The outlet tube of a reagent dispenser is pushed into a soft plastic socket on its valve. We need a nut that squeezes this socket tight on the tube and can be undone by hand for cleaning.

Measure from the socket's open end, back toward the valve. The socket's outside is a cone, 6.6 mm across at the end and 8.4 mm at 3 mm. An M10 × 1 outside thread follows, from 3 to 9 mm. The valve's barrel begins at 11.5 mm. The tube is 5 mm outside and leaves the socket straight.

A hollow arm covers the joint, so stay within 8 mm of the tube's axis. Liquid at 1.2 bar pushes the tube out with 0.12 × 19.6 = 2.4 N.

The nut stays outside the liquid but may be splashed with dilute acid, ethanol or bleach. It is steam sterilised at 121 °C. 20,000 are needed each year.

Turning the nut has to press the socket inward on the tube. PP is enough, since only splashes reach it, and it bears the steam. The nut is injection moulded on a core that unscrews from its thread.

Behind 5.3 mm of M10 × 1 thread, the bore narrows by 0.3 mm in radius for each millimetre, the same slope as the socket's cone. The two therefore touch along their length. At first contact 0.8 mm is left between the socket's end and the nut's inner floor. Drawing the nut up by that much closes the cone by 0.8 × 0.3 = 0.24 mm all round.

The tube leaves through a 5.3 mm hole, with 0.15 mm to spare all round.

The nut is 10 mm long and 13.6 mm across, inside the 16 mm allowed, with at least 1.3 mm of wall outside the thread. Twelve shallow flutes give the fingers a grip.

CAD program (OpenSCAD, mm):

```openscad
// Tube nut. Its cone squeezes the socket onto the tube, with room left to draw up.
// z = 0 is the nut's threaded end, toward the valve, and z runs out along the tube.
// At first contact the socket's open end lies at z = 8.
// UNION_FROM and UNION_TO, the ends of the socket's thread, count from the axis of the
// valve's barrel, 18 mm behind the socket's open end.

$fn = 96;

PLAY = 0.3;  // moulded running fits, on the diameter
UNION_D = 10;
UNION_FROM = 9;
UNION_TO = 15;
UNION_CONE = 3;
NUT_R = 6.8;
NUT_L = 10;
TUBE_D = 5;

mouth = UNION_TO - UNION_FROM - 1;
floor_z = mouth + UNION_CONE + 0.8;

// Grip scoops, whose floors run from the [r, z] point low through high.
module flutes(count, radius, low, high) {
    lean = atan2(high[0] - low[0], high[1] - low[1]);
    for (i = [0 : count - 1])
        rotate([0, 0, i * 360 / count])
            translate([low[0], 0, low[1]])
                rotate([0, lean, 0])
                    translate([radius, 0, 0])
                        cylinder(r = radius, h = norm(high - low) + 1);
}

difference() {
    rotate_extrude()
        polygon([
            [UNION_D / 2, 0],
            [NUT_R, 0],
            [NUT_R - 0.3, NUT_L - 3],
            [TUBE_D / 2 + 2.2, NUT_L],
            [TUBE_D / 2 + PLAY / 2, NUT_L],
            [TUBE_D / 2 + PLAY / 2, floor_z],
            [TUBE_D / 2 + 0.56, floor_z],
            [UNION_D / 2 - 1.1, mouth + 1],
            [UNION_D / 2, mouth + 0.3]
        ]);
    flutes(12, 1, [NUT_R - 0.3, 1], [NUT_R - 0.7, NUT_L]);
}
```
